Two small hinges join the halves of a child's wooden case, each made of two leaves on a 1.8 mm pin with 24.2 mm between its heads. One shape must serve all four leaves, so 400,000 are needed a year. Take the pin's axis as datum. The leaf lies in a recess 27 mm long, whose floor is 1.91 mm from the axis; the wood runs from 1.1 to 9.1 mm in front of it. Along the rear edge of each recess a step leaves room for the stops to swing: its floor is 2.91 mm from the axis, and it reaches 2.1 mm in front of the axis over the middle 19 mm, then runs out at each end in an arc of 7.9 mm radius. Two 1.7 mm screws with heads 3.5 mm across and 0.7 mm high stand 5.6 mm from the axis, 8 mm either side of the middle. When the lid is shut, the opposite recess floor is 3.82 mm away. The hinge itself must stop the lid at 92.5 degrees, with hardly any sideways travel, and take a push of 5 N at the lid's edge, 120 mm out, shared by both hinges.

S355 strip, 0.91 mm thick, suits a progressive die at this number, and resists bending better than soft strip. The flat is 24 mm long and reaches 8.6 mm from the axis. Facing leaves are 2 mm apart when shut, enough for two 0.7 mm screw heads.

Two knuckles, 5.85 mm long, are placed off-centre so that a second leaf, turned over, fills the gaps with 0.2 mm between neighbours. That makes one shape do for all and keeps sideways travel to 0.2 mm either way. Their 2 mm bore runs freely on the pin.

A lug 2.6 mm wide is lanced from the back of each knuckle and meets the other leaf's edge at 92.5 degrees. The push gives 5 x 120 / 2 = 300 N·mm per hinge. Over four lugs at 1.46 mm radius that is about 51 N each. I estimate that yielding starts at about 6 N on the lid, so the margin is thin and needs a test.

CAD program (FreeCAD, mm):

```python
"""Hinge leaf. Two of these, one turned over, make a hinge. When the lid is open, the lugs of each butt against the edge of the other."""

import FreeCAD as App
import Part
from FreeCAD import Vector
from math import degrees

LID_OPEN = 92.5  # past upright, so that the lid's weight keeps it on the hinges' stops
LEAF_T = 0.91
CURL = 295
PIN_PLAY, END_PLAY = 0.2, 0.2
HINGE_L = 24
LEAF_W = 8.6
LEAF_R = 0.8
HINGE_PIN = (1.8, HINGE_L + END_PLAY, 3, 0.7)  # diameter, grip, head diameter, head height
KNUCKLE_IN = (HINGE_PIN[0] + PIN_PLAY) / 2
KNUCKLE_OUT = KNUCKLE_IN + LEAF_T
KNUCKLE_L = (HINGE_L - 3 * END_PLAY) / 4
KNUCKLE_XS = (-1.5 * (KNUCKLE_L + END_PLAY), 0.5 * (KNUCKLE_L + END_PLAY))
LEAF_EDGE = 1.8  # from the axis, where the other leaf's knuckle passes
LUG_W, LUG_ANGLE = 2.6, 180 - LID_OPEN  # a stop lug is lanced from the back of each knuckle
NEUTRAL = 0.43  # place of the neutral fibre in a bend
AXIS_BACK = 1.1
LEAF_HOLE_D, LEAF_HOLE_X, HINGE_SCREW_Y = 1.9, 8, 4.5
LEAF_HOLES = [(x, -AXIS_BACK - HINGE_SCREW_Y) for x in (-LEAF_HOLE_X, LEAF_HOLE_X)]

ORIGIN = Vector(0, 0, 0)
X_AXIS = Vector(1, 0, 0)


def curl(x, width, inner, thickness, angle=CURL):
    """A knuckle that rises from strip lying under the axis on the -y side."""
    x0, x1 = x - width / 2, x + width / 2
    z0, z1 = -inner - thickness, -inner
    section = Part.makePolygon(
        [Vector(x0, 0, z0), Vector(x1, 0, z0), Vector(x1, 0, z1), Vector(x0, 0, z1), Vector(x0, 0, z0)]
    )
    return Part.Face(section).revolve(ORIGIN, X_AXIS, angle)


window = degrees(LEAF_EDGE / (KNUCKLE_IN + NEUTRAL * LEAF_T))
leaf = Part.makeBox(HINGE_L, LEAF_W - LEAF_EDGE, LEAF_T, Vector(-HINGE_L / 2, -LEAF_W, -KNUCKLE_OUT))
corners = [
    e for e in leaf.Edges if e.BoundBox.ZLength > LEAF_T / 2 and e.BoundBox.YMax < -LEAF_W / 2
]
leaf = leaf.makeFillet(LEAF_R, corners)
for x, y in LEAF_HOLES:
    leaf = leaf.cut(Part.makeCylinder(LEAF_HOLE_D / 2, LEAF_T + 2, Vector(x, y, -KNUCKLE_OUT - 1)))

for x in KNUCKLE_XS:
    strip = Part.makeBox(
        KNUCKLE_L, LEAF_EDGE, LEAF_T, Vector(x - KNUCKLE_L / 2, -LEAF_EDGE, -KNUCKLE_OUT)
    )
    opening = curl(x, LUG_W, KNUCKLE_IN, LEAF_T, window)
    opening.rotate(ORIGIN, X_AXIS, LUG_ANGLE)
    lug = Part.makeBox(LUG_W, LEAF_EDGE, LEAF_T, Vector(x - LUG_W / 2, 0, -KNUCKLE_OUT))
    lug.rotate(ORIGIN, X_AXIS, LUG_ANGLE)
    leaf = leaf.fuse(strip).fuse(curl(x, KNUCKLE_L, KNUCKLE_IN, LEAF_T)).cut(opening).fuse(lug)

result = leaf.removeSplitter()
Part.show(result)
```
